Seen from the front, this panel closes the right half of a wardrobe's back and stops the body from leaning sideways. Widths are from the body's centre line, heights from the floor.

- At the centre it enters a plastic H-strip with a 1 mm web, whose lips grip a 4 mm sheet.
- It lies on the rear edges of the body. The side's edge is 18 mm wide, centred at width 416, and the body ends at 425.
- Four level panels, 18 mm thick, are centred at heights 59, 550, 1804 and 2151. They take screws at widths 90 and 270.
- The side takes screws every 192 mm from height 145 to 2065.
- All screws are 3 x 20 mm countersunk, and their heads may not stand proud.
- It must cover heights 59 to 2151 and may not stand above 2160.
- It is carried upstairs flat, no more than 700 mm wide.
- The inner face is visible; 1,500 are needed a year.

A thin sheet is enough here, because it braces the body in its own plane and the screws pass the load into the edges. The H-strip fixes the thickness at 4 mm. I choose faced MDF, sawn to 423 x 2110 mm, so the visible face needs no finishing.

The sheet starts 0.5 mm from the centre line, against the strip's web, and ends at 423.5. That is 1.5 mm short of the body's outer face, so a small error in fitting does not make it stick out beside a neighbour.

Nineteen holes, 3.5 mm across, are drilled and countersunk in a jig: eight along the level panels and eleven down the side. The countersinks sink the heads flush and leave 2.75 mm of sheet under them.

The part in CadQuery (millimetres):

```python
"""Right back. x = 0 is the body's centre line, and +Y faces the rear.

z = 0 is the sheet's mid height, which lies DOOR_Z = 1105 above the floor.
"""

import cadquery as cq

WIDTH = 850
HEIGHT = 2160
BOARD = 18
BACK_T = 4
FLOOR_GAP = 10
PLINTH_H = 40
INNER = WIDTH - 2 * BOARD
SIDE_X = INNER / 2
BASE_Z = FLOOR_GAP + PLINTH_H
BOTTOM_Z, COVER_Z, SHELF_Z, TOP_Z = BASE_Z + BOARD / 2, 550, 1804, HEIGHT - BOARD / 2
DECK_Z = (BOTTOM_Z, COVER_Z, SHELF_Z, TOP_Z)
PITCH = 32
STRIP_T = 1
BACK_W, BACK_H = WIDTH / 2 - 2, HEIGHT - BASE_Z
BACK_SCREW_X = (90, 270)
BACK_SCREW_Z = range(145, HEIGHT, 6 * PITCH)
BACK_SCREWS = [(x, z) for x in BACK_SCREW_X for z in DECK_Z] + [(SIDE_X + BOARD / 2, z) for z in BACK_SCREW_Z]
DOOR_Z = (HEIGHT + BASE_Z) / 2


def countersink(body, screw_d, plane, points):
    """Clearance holes for countersunk wood screws."""
    return body.copyWorkplane(plane).pushPoints(points).cskHole(screw_d + 0.5, 2 * screw_d, 90)


def make_right_back():
    back = cq.Workplane("XY", origin=(STRIP_T / 2, 0, 0)).box(
        BACK_W, BACK_T, BACK_H, centered=(False, True, True)
    )
    # On the ZX plane, local x runs along Z and local y along X
    rear = cq.Workplane("ZX", origin=(0, BACK_T / 2, 0))
    return countersink(back, 3, rear, [(z - DOOR_Z, x) for x, z in BACK_SCREWS])


result = make_right_back()
```
